A slope mower's rear electrics box needs its front and floor, which also tie side walls 617.2 mm apart against 750 N of side push per track. From the front face, centre line and floor (x rearward, y right, z up), the front carries a controller on M5 screws (y ±115, z 142 and 252), two relay boards (88 x 64 mm holes, y 182, z 134 and 214), three units with studs 70 mm apart (y -180, z 150 and 210; y -205, z 65) and 40 mm grommets (y ±278, z 222; y 256, z 145). The floor carries a contactor (x 101, y -240, studs 70 mm apart), a regulator (x 79, y 227, studs 116 mm apart) and 8 kg of batteries strapped at x 83, y ±170. The lid's underside is at z 278.5, its M5 screws at x 13, y ±100 and ±285; the cover's back is at x 153.5. Washing water enters; 500 yearly.

Front and floor can be one sheet, which saves a long weld and a leak path at the corner. I use 2.28 mm S235, laser-cut and bent three times.

The first bend makes a 24 mm flange under the lid, with pilot holes for four weld nuts. The second turns the front into the floor. The third turns the floor's rear edge down into a lip, which stiffens it and stops 1 mm short of the cover's back.

The sheet fills the full width between the walls and is welded to them. An 18 mm tab on each side of the floor enters the wall and sets the box's place before welding.

Each electronic unit has its own holes, so it comes out alone. The small holes, for studs, standoffs and weld nuts, are drilled after bending. Water that gets in leaves by two 6 mm holes beside the walls, towards the floor's rear.

The part in FreeCAD (millimetres):

```python
"""Box wall. Front wall and floor of the electrics box; it ties the walls together at the rear.
Drawn where it stands in the mower: the front face lies at x = 349, the floor's top at z = 270 and the centre line at y = 0."""

import FreeCAD as App
import Part
from FreeCAD import Vector
from math import sqrt

SIDES = (-1, 1)
DOWN = Vector(0, 0, -1)
ASTERN = Vector(1, 0, 0)
SKIN_T = 1.52
BOX_T = 2.28
FRAME_T = 3.42
BEND_R = 2.5
CLEAR = {3: 3.4, 4: 4.5, 5: 5.5, 6: 6.6, 8: 9, 10: 11}
NUT_PILOT = {5: 7, 6: 8, 8: 10.5, 12: 14.8}  # the sheet's hole for a DIN 929 weld nut
WALL_Y = 312
TOP_Z = 550
TAIL_X = 504
INSIDE_Y = WALL_Y - FRAME_T
BOX_X = 349
FLOOR_Z = 270
TAIL_LOW_Z = 252
LID_SCREW_X, LID_SCREW_Y = 362, (-285, -100, 100, 285)
TAB_W = 18
LID_FLANGE_W = 24
FLOOR_TAB_X = 424
BATTERY_X = 432
STRAP_Y = 170
CONTROLLER_SCREWS, CONTROLLER_Z = (230, 110), 467
BOARD_HOLES = (88, 64)
BOARD_AT = [(182, 484), (182, 404)]
RECEIVER_AT, FUSE_BLOCK_AT, BATTERY_FUSES_AT, UNIT_PITCH = (-180, 480), (-180, 420), (-205, 335), 70
CONTACTOR_AT = (450, -240)
REGULATOR_AT = (428, 227)
REGULATOR_PITCH = 116
DRAINS = [(465, s * 298) for s in SIDES]
DRAIN_D = 6
GROMMETS, GROMMET_HOLE = [(-278, 492), (278, 492), (256, 415)], 40


def outline(corners, y):
    """A face across y through square corners (x, z) or (x, z, radius)."""
    points, stops = [Vector(c[0], y, c[1]) for c in corners], []
    for i, corner in enumerate(corners):
        p = points[i]
        if len(corner) > 2:
            r = corner[2]
            a = (points[i - 1] - p).normalize()
            b = (points[(i + 1) % len(points)] - p).normalize()
            stops.append((p + a * r, p + (a + b) * (r * (1 - sqrt(0.5))), p + b * r))
        else:
            stops.append((p,))
    edges = []
    for stop, following in zip(stops, stops[1:] + stops[:1]):
        if len(stop) == 3:
            edges.append(Part.Arc(*stop).toShape())
        edges.append(Part.LineSegment(stop[-1], following[0]).toShape())
    return Part.Face(Part.Wire(edges))


def bores(places, d, direction=DOWN):
    """Cylinders through the sheet, from each place along the direction."""
    return [Part.makeCylinder(d / 2, BOX_T, Vector(*place), direction) for place in places]


def grid(pitches, centre=(0, 0)):
    return [(centre[0] + i * pitches[0] / 2, centre[1] + j * pitches[1] / 2) for i in SIDES for j in SIDES]


CONTROLLER_SCREW_AT = grid(CONTROLLER_SCREWS, (0, CONTROLLER_Z))
STANDOFF_AT = [p for centre in BOARD_AT for p in grid(BOARD_HOLES, centre)]
WALL_SCREW_AT = [(y + s * UNIT_PITCH / 2, z) for y, z in (RECEIVER_AT, FUSE_BLOCK_AT, BATTERY_FUSES_AT) for s in SIDES]
FLOOR_SCREW_AT = [(x + s * pitch / 2, y) for (x, y), pitch in ((CONTACTOR_AT, UNIT_PITCH), (REGULATOR_AT, REGULATOR_PITCH)) for s in SIDES]

top, rear = TOP_Z - SKIN_T, TAIL_X - SKIN_T - 1
section = [
    (BOX_X + LID_FLANGE_W, top),
    (BOX_X, top, BEND_R + BOX_T),
    (BOX_X, FLOOR_Z - BOX_T, 8 + BOX_T),
    (rear - BOX_T, FLOOR_Z - BOX_T, BEND_R),
    (rear - BOX_T, TAIL_LOW_Z + 2),
    (rear, TAIL_LOW_Z + 2),
    (rear, FLOOR_Z, BEND_R + BOX_T),
    (BOX_X + BOX_T, FLOOR_Z, 8),
    (BOX_X + BOX_T, top - BOX_T, BEND_R),
    (BOX_X + LID_FLANGE_W, top - BOX_T),
]
box = outline(section, -INSIDE_Y).extrude(Vector(0, 2 * INSIDE_Y, 0))
tabs = Part.makeBox(TAB_W, 2 * WALL_Y, BOX_T, Vector(FLOOR_TAB_X - TAB_W / 2, -WALL_Y, FLOOR_Z - BOX_T))
box = box.fuse(tabs).removeSplitter()

holes = []
for places, d in ((GROMMETS, GROMMET_HOLE), (CONTROLLER_SCREW_AT, CLEAR[5]), (STANDOFF_AT, 4.2), (WALL_SCREW_AT, 4)):
    holes += bores([(BOX_X, y, z) for y, z in places], d, ASTERN)
holes += bores([(LID_SCREW_X, y, top) for y in LID_SCREW_Y], NUT_PILOT[5])
holes += bores([(BATTERY_X, s * STRAP_Y, FLOOR_Z) for s in SIDES], 5)
holes += bores([(x, y, FLOOR_Z) for x, y in DRAINS], DRAIN_D)
holes += bores([(x, y, FLOOR_Z) for x, y in FLOOR_SCREW_AT], 4)

result = box.cut(holes)
Part.show(result)
```
